- Upright spindle that drives a mixer's tray round a 4 mm circle at up to 2,500 rpm.
- Datum: the top of the stack it carries, on the spindle's axis.
- Stack below, all to fit a 15 mm shaft: counterweight 10 mm, pulley 18, bearing 11, tube 9.5, bearing 11, tube 9.5, lower weight 10.
- Set screws press from the throw's side 5 and 24 mm down. The lower weight's eye has a flat on that side, 6.65 mm from the axis.
- A countersunk M6 screw and a 4 mm washer draw the stack up from below.
- Above: a 17 × 35 × 10 mm bearing, 2 mm off the axis, from 6 to 16 mm up. It must float lengthwise. Its holder has a 35 mm mouth from 2 mm up and a roof at 18 mm.
- 281 N turns with the pin.
- 600 a year.

One piece of C45 keeps the throw free of joints. The shank is turned first; the pin follows in jaws bored 2 mm off centre, and the flats are milled last.

A 24 mm flange, 3 mm thick, is the stop for the stack. It enters the holder's mouth by 1 mm and still clears it by 3.5 mm round the orbit. The shank is 77.5 mm long, 1.5 mm short of the 79 mm stack, so the washer always bears on the lower weight and never on the shank.

Two flats lie 6.5 mm from the axis on the throw's side. The upper takes both set screws, the lower sets the weight's angle. The stress is highest at the middle of the upper bearing: without counting the counterweight's relief, 281 × 44.5 / 331 = 38 MPa.

The pin is 0.01 mm under the bearing's bore, so the ring can slide. Its 19 mm shoulder ends 0.5 mm below the bearing, which keeps the tray's weight off the spindle.

The model, in CadQuery:

```python
"""Eccentric."""

import cadquery as cq

PITCH = {3: 0.5, 4: 0.7, 5: 0.8, 6: 1, 10: 1.5}
EDGE = 0.5  # broken edge
FOOT_H = 18
BASE_T = 8
DECK = FOOT_H + BASE_T
THROW = 2  # half of the 4 mm orbit
SLIP = 0.01
LARGE = (17, 35, 10)
MAIN = (15, 35, 11)
PULLEY_HUB, PULLEY_TRACK, PULLEY_FLANGE = 8, 7, 1.5
PULLEY_H = PULLEY_HUB + PULLEY_TRACK + 2 * PULLEY_FLANGE
SPACER_H = 57
MOTOR_Z = DECK + SPACER_H
DISTANCE_H = 9.5
BARREL_SEAT = 2 * MAIN[2] + DISTANCE_H
WEIGHT_T = 10
UPPER_Z, LOWER_Z = MOTOR_Z + PULLEY_H, MOTOR_Z - BARREL_SEAT - DISTANCE_H - WEIGHT_T
FLANGE_D, FLANGE_H, PIN_H, SHANK_FLAT, SHANK_TAP = 24, 3, 13.5, 6.5, 16
PIN_SHOULDER = (19, 2.5)  # 0.5 under the crank bearing
FLANGE_Z = UPPER_Z + WEIGHT_T
SHANK_SHORT = 1.5  # the washer bears on the lower weight however thin the stack comes out
SHANK_L = FLANGE_Z - LOWER_Z - SHANK_SHORT
SHANK_FLATS = [(-SHANK_L, WEIGHT_T + EDGE), (1.5 - PULLEY_H - WEIGHT_T, PULLEY_H + WEIGHT_T - 3)]  # from and length


def blind(body, thread, depth):
    """Tapped hole in the bottom face, drilled three pitches deeper than the thread."""
    core, deep = thread - PITCH[thread], depth + 3 * PITCH[thread]
    return body.faces("<Z").workplane(origin=(0, 0, 0)).cboreHole(core, thread, depth, deep)


def turned(profile, x=0):
    """Revolves (radius, height) points about the upright axis at x."""
    return cq.Workplane("XZ", origin=(x, 0, 0)).polyline(profile).close().revolve(360, (0, 0, 0), (0, 1, 0))


def rod_profile(d, h):
    return [(d / 2 - EDGE, 0), (d / 2, EDGE), (d / 2, h - EDGE), (d / 2 - EDGE, h)]


SHANK_R = (MAIN[0] - SLIP) / 2
ECCENTRIC_SHANK = [(SHANK_R - EDGE, -SHANK_L), (SHANK_R, EDGE - SHANK_L), (SHANK_R, 0), (FLANGE_D / 2, 0), (FLANGE_D / 2, FLANGE_H)]
SHOULDER_Z = FLANGE_H + PIN_SHOULDER[1]
ECCENTRIC_PIN = [(PIN_SHOULDER[0] / 2, FLANGE_H), (PIN_SHOULDER[0] / 2, SHOULDER_Z), ((LARGE[0] - SLIP) / 2, SHOULDER_Z), *rod_profile(LARGE[0] - SLIP, FLANGE_H + PIN_H)[2:]]

eccentric = turned([(0, -SHANK_L), *ECCENTRIC_SHANK, (0, FLANGE_H)]).union(
    turned([(0, FLANGE_H), *ECCENTRIC_PIN, (0, FLANGE_H + PIN_H)], THROW)
)
for z, length in SHANK_FLATS:
    eccentric = eccentric.cut(
        cq.Workplane("XY", origin=(SHANK_FLAT, 0, z)).box(MAIN[0], MAIN[0], length, centered=(False, True, False))
    )
eccentric = blind(eccentric, 6, SHANK_TAP)

result = eccentric
```
